Inside the hand-tightened cap of a water drain we need a seal, 200,000 a year. The cap has a flat floor, which is the datum, and a recess 8.4 mm in diameter and 3.8 mm long. Beyond that is an M8 x 1 thread, through which the seal is pushed in. It must then stay put when the cap is taken off and carried about.

The mating face is the flat brass end of a nipple, 6.7 mm across with a 3 mm hole. Tight, it stands 1.6 mm from the floor. A 1.5 mm drain hole in the recess's side starts 2.15 mm from the floor and must not be covered. The water is at up to 80 °C and 41.4 bar.

A plain disc is enough, since both faces that it seals between are flat. EPDM suits hot water and is soft enough to be pushed through the thread.

Stock 2 mm sheet fits the room. Pressed into a recess 0.3 mm smaller than itself, the disc keeps its volume and thickens to 2 x (8.7 / 8.4)² = 2.15 mm. At 1.6 mm it is squeezed by 0.55 mm, or about 25%, which still closes the joint by hand. In the loose cap it ends level with the near edge of the drain hole, so the hole is open but with nothing to spare. Stock sheet can be 0.2 mm too thick; the disc then reaches 2.36 mm and covers about 0.2 mm of the hole's 1.5 mm, which misses the need. So the cap must change: its drain hole and the thread end of its recess must both move 0.25 mm further from the floor. The hole then starts at 2.4 mm, clear of the thickest disc.

The diameter is 8.7 mm, 0.3 more than the recess, so the disc grips the wall and stays in the loose cap. Discs of this shape are punched from the sheet on a steel-rule die, with no mould to pay for.

The model, in FreeCAD:

```python
"""Drain seal."""

import FreeCAD as App
import Part
from FreeCAD import Vector

SEAL_D = 8.7
SEAL_T = 2

result = Part.makeCylinder(SEAL_D / 2, SEAL_T)
Part.show(result)
```
